This piece joins a prosthetic hand to its wrist ring, which turns round it by hand; 1,500 are needed a year, and sweat reaches them. Take z = 0 at the ring's rear face, negative toward the hand: the hand's frame meets it at z = -12.5 with M3 threads at x ±5.5, y ±8.5 and 2 mm pins, 3 mm high, at (9.5, 0) and (0, 9.5), while a bush of 28 mm bore stands on it at -10.5, a washer with flats 26.2 apart lies from -6.5 to -5.5, an M14 x 0.75 ring nut from -4.85 to -1.45 pulls with up to 690 N, and a lock plate with flats 12.2 apart ends at -0.45. It must stop the turn at ±155° against 5 N m in the ring's groove (radius 20, 2.6 wide, 2 deep from z = -10.2, end centres 160.6° either side of -y), and hold a grommet for an 8 mm hole with a 6 mm neck.

Nearly every interface is round and on one axis, so I turn the base from 6061-T6 bar, which is light, and anodise it against sweat. A 2 mm flange of 44 mm carries the bush, and a 27.96 mm spigot guides it.

The stop takes 5 N m / 20 mm = 250 N. A lug 2.3 mm wide and 1.9 high, reaching 6° each way, is left standing when the flange is milled down. Its 13.8 mm² shear at 18 MPa.

Flats 26 mm apart on the spigot turn the washer, and flats 12 apart on the neck hold the lock plate. The neck is weakest at its thread relief, 12.8 mm outside and 8 inside: 690 N / 78 mm² = 9 MPa. A 6.2 mm lip at its top keeps the grommet from being pulled through.

The screw heads sink 2.6 mm into the spigot, out of the ring nut's way. The two pin holes aren't symmetrical, so the base fits one way only.

The model, in CadQuery:

```python
"""Wrist base."""

import math
import cadquery as cq


def polar(radius, angle):
    return (radius * math.cos(math.radians(angle)), radius * math.sin(math.radians(angle)))


M3_CLEAR = 3.4
RUN = 0.04
LEAD_IN = 0.3
RING_LEDGE = (-9.5, -6.5)
BASE_D, BASE_Z, SPIGOT_D, SPIGOT_FLATS, SPIGOT_TOP = 44, (-12.5, -10.5), 28, 26, -5.6
SPIGOT_FLATS_Z = RING_LEDGE[1] - 0.2
NECK_THREAD, NECK_TOP, NECK_RELIEF, NECK_FLATS, NECK_FLATS_Z, LEAD_BORE = (14, 0.75), 0, (12.8, 1.2), 12, -2.2, 8
WRIST_SCREWS, WRIST_SCREW_SEAT = [(x, y) for x in (-5.5, 5.5) for y in (-8.5, 8.5)], (6, 2.6)
BASE_DOWELS, DOWEL_D, DOWEL_L = [(9.5, 0), (0, -9.5)], 2, 6  # as (x, -y); they let the base on one way round only
STOP_RADIUS = 20
STOP_LUG_W, STOP_LUG_H, STOP_LUG_ARC = 2.3, 1.9, 6  # the arc is in degrees each way
GROMMET_NECK = 6
GROMMET_LIP = 2
GROMMET_Z = NECK_TOP - GROMMET_LIP


def turned(points):
    """A turned piece from its half section's (diameter, z)."""
    return cq.Workplane("XZ").polyline([(d / 2, z) for d, z in points]).close().revolve(360, (0, 0, 0), (0, 1, 0))


def two_flats(across_flats, z0, z1, size=8):
    """What is milled off a round to leave them."""
    return (
        cq.Workplane("XY", origin=(0, 0, z0))
        .pushPoints([(side * (across_flats + size) / 2, 0) for side in (-1, 1)])
        .box(size, 2 * size, z1 - z0, centered=(True, True, False))
    )


def seat(diameter, depth, point):
    """A hole up from z = 0 with a lead-in; the drill runs deeper by point."""
    drilled = diameter - 0.2
    return turned([(0, 0), (diameter + 2 * LEAD_IN, 0), (diameter, LEAD_IN), (diameter, depth),
                   (drilled, depth), (drilled, depth + point), (0, depth + point + 0.3 * drilled)])


def stop_lug():
    inner, outer = STOP_RADIUS - STOP_LUG_W / 2, STOP_RADIUS + STOP_LUG_W / 2
    start, end = -90 - STOP_LUG_ARC, -90 + STOP_LUG_ARC
    return (
        cq.Workplane("XY", origin=(0, 0, BASE_Z[1]))
        .moveTo(*polar(outer, start))
        .threePointArc(polar(outer, -90), polar(outer, end))
        .tangentArcPoint(polar(inner, end), relative=False)
        .threePointArc(polar(inner, -90), polar(inner, start))
        .tangentArcPoint(polar(outer, start), relative=False)
        .close()
        .extrude(STOP_LUG_H)
    )


def base_section():
    """Flange, spigot, and a threaded neck with the seat of the leads' grommet."""
    (low, high), spigot, (neck, pitch) = BASE_Z, SPIGOT_D - RUN, NECK_THREAD
    relief, run_out, lip = NECK_RELIEF[0], SPIGOT_TOP + NECK_RELIEF[1], GROMMET_NECK + 0.2
    return [(LEAD_BORE + 1, low), (BASE_D - 0.8, low), (BASE_D, low + 0.4), (BASE_D, high), (spigot, high), (spigot, SPIGOT_TOP - 0.4), (spigot - 0.8, SPIGOT_TOP),
            (relief, SPIGOT_TOP), (relief, run_out), (neck, run_out), (neck, NECK_TOP - 0.7 * pitch), (neck - 1.4 * pitch, NECK_TOP),
            (lip, NECK_TOP), (lip, GROMMET_Z), (LEAD_BORE, GROMMET_Z), (LEAD_BORE, low + 0.5)]


DOWEL_HOLE = (DOWEL_D + 0.05, DOWEL_L / 2 + 0.1, 0.7)  # the dowels are fast in the frame, and slip into the base

base = (
    turned(base_section())
    # Two flats turn the friction washer with the hand, and two the retainer's lock plate
    .cut(two_flats(SPIGOT_FLATS, SPIGOT_FLATS_Z, SPIGOT_TOP))
    .cut(two_flats(NECK_FLATS, NECK_FLATS_Z, NECK_TOP))
    .copyWorkplane(cq.Workplane("XY", origin=(0, 0, SPIGOT_TOP)))
    .pushPoints(WRIST_SCREWS)
    .cboreHole(M3_CLEAR, *WRIST_SCREW_SEAT)
)
for x, w in BASE_DOWELS:
    base = base.cut(seat(*DOWEL_HOLE).translate((x, -w, BASE_Z[0])))
base = base.union(stop_lug())

result = base
```
